Two 75 g depth cameras of a robot sit on a 3 mm sheet mast that hangs from a thin top plate and would shake as the machine drives, so it has to be tied to a bulkhead behind it. With the bulkhead's front face, the midline and the floor as datum, the mast's rear face is 365 mm ahead and has two 5.5 mm holes, 2 mm to the right at heights 1,007 and 1,077; the bulkhead has two M5 threads 32 mm to the left at 831 and 853, and a computer 56 mm deep fills the bulkhead from 918 to 1,048. The top plate and mast may be set up to 2 mm lower or 3 mm higher at assembly, and one is needed for each of 500 machines a year.

A straight tie between the two pairs of holes slopes down toward the bulkhead and so passes under the computer. With the bulkhead and the top plate it closes a triangle, which stops the mast from nodding.

The brace is a single 3 mm sheet standing on edge, 88 mm high at the mast and 44 at the bulkhead. On edge it is stiff in the direction of the nodding. A flange is folded at each end, the two in opposite directions, so that each reaches its own row of holes.

The flange at the mast is tapped M5, so that its screws, which come through the mast from the front, need no nut held behind it. The flange at the bulkhead has upright slots, 12.5 mm long, that let the screws move 3.75 mm each way. The play in the mast's holes adds a quarter millimetre, so at the highest setting, 3 mm up, 1 mm is left for errors in holes and folds. Slots 10.5 mm long would reach just 3 mm with that play, and any such error would keep the screws out. Laser cutting, two bends and two taps make it; powder coat protects it.

The model, in FreeCAD:

```python
"""Mast brace. x runs to the left from the midline and z up from the floor; the front is toward -y, and the bulkhead's front face lies at y = -50."""

import FreeCAD as App
import Part
from FreeCAD import Vector

CLEAR = {3: 3.4, 4: 4.5, 5: 5.5, 6: 6.6, 8: 9}  # ISO 273 medium
BASE_Z = 175
SHOULDER_Z = 1106
FOOT_HALF, SHOULDER_HALF = 330, 296
NOSE_Y = -480
WINDOW_Z = 1030
BULK_Y = -50
PANEL_T = 3
CAMERA = (90, 25, 25)


def bores(places, d, depth):
    """What a drill takes out at each place, down from its face."""
    return [Part.makeCylinder(d / 2, depth, p, Vector(0, 1, 0)) for p in places]


def bent(t, start, corner, end):
    """The section of sheet t thick, bent square along these corners of its middle line. The inside radius is t."""
    a = (start - corner).normalize()
    b = (end - corner).normalize()
    middle = (a + b).normalize()
    centre = corner + (a + b) * (1.5 * t)
    outer, inner = [
        [start + b * (1.5 * t - r), centre - b * r, centre - middle * r, centre - a * r, end + a * (1.5 * t - r)]
        for r in (2 * t, t)
    ]
    edges = [
        Part.LineSegment(outer[0], outer[1]),
        Part.Arc(outer[1], outer[2], outer[3]),
        Part.LineSegment(outer[3], outer[4]),
        Part.LineSegment(outer[4], inner[4]),
        Part.LineSegment(inner[4], inner[3]),
        Part.Arc(inner[3], inner[2], inner[1]),
        Part.LineSegment(inner[1], inner[0]),
        Part.LineSegment(inner[0], outer[0]),
    ]
    return Part.Face(Part.Wire([e.toShape() for e in edges]))


def upright_slot(p, length, d, depth):
    """A slot from p toward +y, with length between the centres of its ends."""
    r, h = d / 2, length / 2
    a, b = p + Vector(-r, 0, -h), p + Vector(-r, 0, h)
    c, e = p + Vector(r, 0, h), p + Vector(r, 0, -h)
    edges = [
        Part.LineSegment(a, b),
        Part.Arc(b, p + Vector(0, 0, h + r), c),
        Part.LineSegment(c, e),
        Part.Arc(e, p + Vector(0, 0, -h - r), a),
    ]
    return Part.Face(Part.Wire([g.toShape() for g in edges])).extrude(Vector(0, depth, 0))


def rise(z):
    return (z - BASE_Z) / (SHOULDER_Z - BASE_Z)


def lean(z):
    """How far the skin stands in from its foot at height z."""
    return (FOOT_HALF - SHOULDER_HALF) * rise(z) ** 2


CAMERA_Y = NOSE_Y + lean(WINDOW_Z) + 8 + CAMERA[2]
BRACE_X, BRACE_FLANGE, BRACE_NOSE_Z, BRACE_FOOT_Z = 14, 28, (998, 1086), (820, 864)  # with the top plate and the bulkhead, the brace holds the mast in a triangle
NOSE_SCREWS = [Vector(-2, CAMERA_Y, z) for z in (BRACE_NOSE_Z[0] + 9, BRACE_NOSE_Z[1] - 9)]
FOOT_SCREWS = [Vector(BRACE_X + 18, BULK_Y - PANEL_T, z) for z in (BRACE_FOOT_Z[0] + 11, BRACE_FOOT_Z[1] - 11)]

t = PANEL_T
nose, foot = CAMERA_Y + 1.5 * t, BULK_Y - t / 2

x = BRACE_X - t / 2
outline = [
    Vector(x, nose + 14, BRACE_NOSE_Z[0]),
    Vector(x, foot - 14, BRACE_FOOT_Z[0]),
    Vector(x, foot - 14, BRACE_FOOT_Z[1]),
    Vector(x, nose + 14, BRACE_NOSE_Z[1]),
]
web = Part.Face(Part.makePolygon(outline + outline[:1])).extrude(Vector(t, 0, 0))

flanges = []
for y, s, (low, high) in ((nose, 1, BRACE_NOSE_Z), (foot, -1, BRACE_FOOT_Z)):
    section = bent(t, Vector(BRACE_X, y + 14 * s, low), Vector(BRACE_X, y, low), Vector(BRACE_X - s * BRACE_FLANGE, y, low))
    flanges.append(section.extrude(Vector(0, 0, high - low)))
brace = web.multiFuse(flanges).removeSplitter()

# upright slots follow the height at which top plate and mast are set
slots = [upright_slot(p, 7, CLEAR[5], t) for p in FOOT_SCREWS]
for tool in slots + bores(NOSE_SCREWS, 5, 2 * t):
    brace = brace.cut(tool)

result = brace
Part.show(result)
```
